Two steel tubes lie across the top of a palletizing cell's frame, one on each side. Their open ends would collect carton dust and show a raw edge beside the guards. Design the piece that closes an end.

- Tube: 120 × 120 mm outside, 3 mm wall, outer corner radius 6 mm, cut square.
- A guard frame may lie against a plane 3 mm beyond the tube's end; nothing may stand past it.
- At each end, 10 mm flanges are afterwards welded flat on the tube's top and underside. They reach out to the same plane, so nothing may stand above or below the tube either.
- The closure is permanent and is painted together with the tube.
- The tube has other small openings along its length, so it need not be airtight.
- No working load, only knocks during handling.
- Four ends in each cell, 120 a year.

Only 3 mm is free beyond the tube, so a plug with a rim or a folded lid is out. A flat plate 3 mm thick fills that space exactly and ends flush.

It is S235, like the tube, so it can be welded on and painted with it. The plate is 118 mm square, 1 mm inside the tube's outline on every side. That leaves a small step for the weld bead, while the plate still covers 2 mm of the 3 mm wall along each side and cannot drop inside. The corners have a 7 mm radius, to stay within the tube's 6 mm corners. A MIG bead can overfill a 1 mm step, so whatever stands past the plate's face or the tube's sides is ground flush before the flanges go on.

Laser cutting gives the outline in one pass, with no holes or bends. The tube's other openings let out the air that the welding heats, so the cap needs no vent.

The part in build123d (millimetres):

```python
"""Riser cap."""

from build123d import *

def pair(half, middle=0):
    return (middle - half, middle + half)


POST = 120
POST_WALL = 3
WAYS = {"+X": (1, 0, 0), "-X": (-1, 0, 0), "+Y": (0, 1, 0), "-Y": (0, -1, 0), "+Z": (0, 0, 1), "-Z": (0, 0, -1)}
ACROSS = {"X": Plane.YZ, "Y": Plane.XZ, "Z": Plane.XY}


def point(axis, along, u, v):
    return {"X": (along, u, v), "Y": (u, along, v), "Z": (u, v, along)}[axis]


def outline(*corners):
    """A sketch through corners (u, v), or (u, v, radius) where it is rounded."""
    with BuildSketch(mode=Mode.PRIVATE) as sketch:
        Polygon(*[c[:2] for c in corners], align=None)
        for u, v, radius in (c for c in corners if len(c) == 3):
            fillet(sketch.vertices().sort_by_distance((u, v, 0))[0], radius)
    return sketch.sketch


def oblong(us, vs, radius=0):
    corners = [(us[0], vs[0]), (us[1], vs[0]), (us[1], vs[1]), (us[0], vs[1])]
    return outline(*[(*c, radius) if radius else c for c in corners])


def prism(sketch, axis, start, end, mode=Mode.ADD):
    start, end = sorted((start, end))
    placed = sketch.moved(Pos(point(axis, start, 0, 0)) * ACROSS[axis].location)
    extrude(placed, end - start, dir=WAYS["+" + axis], mode=mode)


with BuildPart() as part:
    prism(oblong(pair(POST / 2 - 1), pair(POST / 2 - 1), 7), "Y", *pair(POST_WALL / 2))

result = part.part
```
